- Turns one axis of a fire monitor, and holds it when the motor stops.
- Datum: the wheel's axis, and the face of the lower bearing.
- Worm: hardened steel, one right-hand start, normal module 2, pitch diameter 24, lead angle 4.8°, pressure angle 20°. Its axis is 64.2 mm from the wheel's and 17 mm above the datum face.
- Worm speed 210 rpm; the axis needs 24° a second.
- Shaft: 84.97 mm. Its 8 mm wide key is 28 mm long with round ends, and its top lies 44.5 mm from the axis.
- Bearings above and below, 44 mm apart; their inner rings are 96 mm across and turn with the shaft.
- Housing bore: 110 mm.
- Torque: 100 N m, 150 peak. Packed in grease.
- 120 a year.

210 rpm against 24° a second, or 4 rpm, asks for about 52:1. With module 2 and one start, 52 teeth give a pitch diameter of 104.4 mm, which fits the centre distance.

Phosphor bronze runs well on a hard steel worm. The blank is turned from tube, the keyway broached, and the teeth milled on a dividing head and run in with the worm.

At peak the teeth carry 150/0.052 = 2.9 kN. The 16 mm face is throated, so its flanks wrap the worm and touch it along lines instead of points. Contact pressure is estimated at 415 MPa, still to be tested.

The tips reach 108.4 mm, which passes the housing's bore. The hub fills the 44 mm between the bearings and so spaces them. At 95 mm across it touches only the inner rings. The key bears on 20 × 1.95 mm, at 90 MPa under peak torque.

The model, in CadQuery:

```python
"""Worm wheel. Throated: its flanks wrap the worm and touch it along lines, at 340 MPa under 100 N m and 415 under 150.

The datum face, on which the hub stands, lies at z = 30.
"""

from math import acos, asin, atan2, cos, degrees, hypot, pi, radians, sin, sqrt, tan
import cadquery as cq


def polar(r, angle):
    return r * cos(radians(angle)), r * sin(radians(angle))


SWIVEL_BEARING, SWIVEL_BEARING_ZS = (85, 110, 13), (17, 74)  # 61817; the jet puts 9 and 12.6 kN on a static rating of 20
MODULE, WHEEL_TEETH, WHEEL_FACE, WORM_D, BACKLASH = 2, 52, 16, 24, 0.24
HELIX = degrees(asin(MODULE / WORM_D))  # 4.8 degrees: the worm locks itself
WHEEL_D, WORM_LEAD = MODULE * WHEEL_TEETH / cos(radians(HELIX)), pi * MODULE / cos(radians(HELIX))
WHEEL_ROOT, THROAT_D = WHEEL_D / 2 - 1.25 * MODULE, WORM_D + 2.5 * MODULE
WORM_Z = 47
WHEEL_HUB_D, WHEEL_BORE, WHEEL_HUB_ZS = 95, SWIVEL_BEARING[0] + 0.1, (SWIVEL_BEARING_ZS[0] + SWIVEL_BEARING[2], SWIVEL_BEARING_ZS[1])
WHEEL_KEY = (8, 5, 28)
WHEEL_KEYWAY = 44.7


def throat_rise(z):
    """How far a gap of the wheel has risen round the worm, z from the middle plane."""
    return THROAT_D / 2 - sqrt(THROAT_D ** 2 / 4 - z ** 2)


def involute(angle):
    return tan(angle) - angle


def wheel_flank(height, z, side):
    """A point (radius, angle) on one side of the gap that lies along x, at a height over its root."""
    pressure, radius = atan2(tan(radians(20)), cos(radians(HELIX))), WHEEL_ROOT + height
    x, y = polar(radius, degrees((WORM_LEAD / 2 + BACKLASH) / WHEEL_D - involute(pressure) + involute(acos(WHEEL_D / 2 * cos(pressure) / radius))))
    x += throat_rise(z)
    return hypot(x, y), degrees(side * atan2(y, x) + 2 * z * tan(radians(HELIX)) / WHEEL_D)


def wheel_section(z):
    gap = [[wheel_flank(share * (2.25 * MODULE - throat_rise(z)), z, side) for share in (0, 0.5, 1)[::side]] for side in (-1, 1)]
    flanks = [[polar(r, angle + 360 * k / WHEEL_TEETH) for r, angle in flank] for k in range(WHEEL_TEETH) for flank in gap]
    teeth = cq.Workplane("XY", origin=(0, 0, WORM_Z + z)).moveTo(*flanks[0][0])
    for flank, following in zip(flanks, flanks[1:]):
        teeth = teeth.threePointArc(flank[1], flank[2]).lineTo(*following[0])
    return teeth.threePointArc(flanks[-1][1], flanks[-1][2]).close().val()


sections = [wheel_section(k * WHEEL_FACE / 4) for k in range(-2, 3)]
hub_height = WHEEL_HUB_ZS[1] - WHEEL_HUB_ZS[0]
hub_plane = cq.Workplane("XY", origin=(0, 0, WHEEL_HUB_ZS[0]))

hub = hub_plane.circle(WHEEL_HUB_D / 2).extrude(hub_height)
bore = hub_plane.circle(WHEEL_BORE / 2).extrude(hub_height)
keyway = hub_plane.box(WHEEL_KEYWAY, WHEEL_KEY[0], hub_height, centered=(False, True, False))

result = cq.Workplane(obj=cq.Solid.makeLoft(sections)).union(hub).cut(bore).cut(keyway)
```
